When a robot is exchanged, its replacement must stand in the same place on the pedestal, or every weld program has to be corrected. Two of these parts, 411 mm apart, locate the robot's foot.

Each sits in two facing round seats of 35 mm diameter. The lower seat is 12 mm deep in the pedestal's pad and the upper one 8 mm deep in the foot. The foot must rest on the pad and not on this part. An M16 bolt passes through the middle. The arm's hardest turn pushes each part sideways with up to 5.4 kN, if friction under the foot is ignored. The robot is lowered on from above by crane. We need 2,000 a year.

The two seats are 20 mm deep together. I make the sleeve 19.5 mm long, so the foot always lands on its pad. The outside is 34.95 mm: 0.05 mm of play lets a hanging robot go on without jamming, and still brings it back closely. Both ends have 0.5 mm lead-ins for the same reason.

An 18 mm bore leaves 1 mm all round the bolt, so the sleeve does the locating and the bolt only clamps. In the foot, about 6.5 mm of full diameter bears. The 5.4 kN push gives 5,400 / (35 × 6.5) = 24 MPa there, which is low for C45. The sleeve is turned from bar.

The model, in CadQuery:

```python
"""Guide sleeve."""

import cadquery as cq

LEAD_IN = 0.5
GUIDE_SLEEVE_D = 35
GUIDE_SLEEVE_UP = 8
GUIDE_SLEEVE_DOWN = 12

GUIDE_SLEEVE_L = GUIDE_SLEEVE_DOWN + GUIDE_SLEEVE_UP - 0.5

result = (
    cq.Workplane("XY")
    .circle((GUIDE_SLEEVE_D - 0.05) / 2)
    .circle(18 / 2)
    .extrude(GUIDE_SLEEVE_L)
    .edges("%CIRCLE")
    .chamfer(LEAD_IN)
)
```
